- Backs a 2 mm rubber wiper that closes a rectangular arm against dirt, where two moving links pass through.
- Datum: the arm's middle plane (x = 0) and its pivot line (y = 0), in mm.
- The arm's inside runs from x -18.5 to 18.5 and y -12.5 to 44.5, with R1.5 corners. It is raw tube, so allow for its tolerance.
- The links fill x 12.1 to 15.1 on each side, and sweep from y 20.1 to 38.4 as the arm moves. Only the rubber may touch them.
- M3 threads in the frame behind the rubber: x ±6, y 14, and x 0, y 40.8.
- The rubber must be pressed evenly to 1.7.
- Damp, with some dust.
- Ten pieces a year.

Even pressure on the rubber asks for a flat backing over nearly the whole section. A 1.5 mm sheet of aluminium 5052-H32 gives that, resists damp, and is laser cut in one pass.

The outline is 36.2 x 56.2 mm, 0.4 short of the tube on every side. Raw tube varies, and the plate must slide in without jamming, while the rubber outside it does the sealing.

Each link gets a slot from x 11.4 to 15.8 and y 19.1 to 38.9. That leaves 0.7 beside the link and at least 0.5 at the ends of its sweep, so metal never meets metal, yet the rubber lip is backed close to where it rubs. Outside each slot a strip of 2.3 mm remains, which keeps the rim in one piece.

Three 3.4 mm holes take the M3 screws, two on one side of the slots and one on the other.

CAD program (CadQuery, mm):

```python
"""Wiper plate."""

import cadquery as cq

SIDES = (1, -1)
CLEAR = {2: 2.4, 2.5: 2.9, 3: 3.4, 4: 4.5, 5: 5.5}  # ISO 273, medium
TUBE_PLAY = 0.2
ARM_W, ARM_FRONT, ARM_BACK, ARM_WALL, ARM_R = 40, -14, 46, 1.5, 3
ARM_INSIDE = ARM_BACK - ARM_WALL
STRUT_T = 3
STRUT_X = 12.1
WIPER_SLOT = (20.5, 37.5)
WIPER_PLATE_T = 1.5
WIPER_SCREWS = ((-6, 14), (6, 14), (0, 40.8))


def bulkhead(margin, slot_margin, thickness):
    """The tube's inside, with a slot for each strut."""
    width = ARM_W - 2 * ARM_WALL + 2 * margin
    v0, v1 = ARM_FRONT + ARM_WALL - margin, ARM_INSIDE + margin
    front, back = WIPER_SLOT
    slots = [(side * (STRUT_X + STRUT_T / 2), (front + back) / 2) for side in SIDES]
    return (
        cq.Workplane("XY")
        .center(0, (v0 + v1) / 2)
        .rect(width, v1 - v0)
        .extrude(thickness)
        .edges("|Z")
        .fillet(ARM_R - ARM_WALL + margin)
        .faces(">Z")
        .workplane(origin=(0, 0, 0))
        .pushPoints(slots)
        .rect(STRUT_T + 2 * slot_margin, back - front + 4 * slot_margin)
        .cutThruAll()
        .pushPoints(WIPER_SCREWS)
        .hole(CLEAR[3])
    )


result = bulkhead(-2 * TUBE_PLAY, 0.7, WIPER_PLATE_T)
```
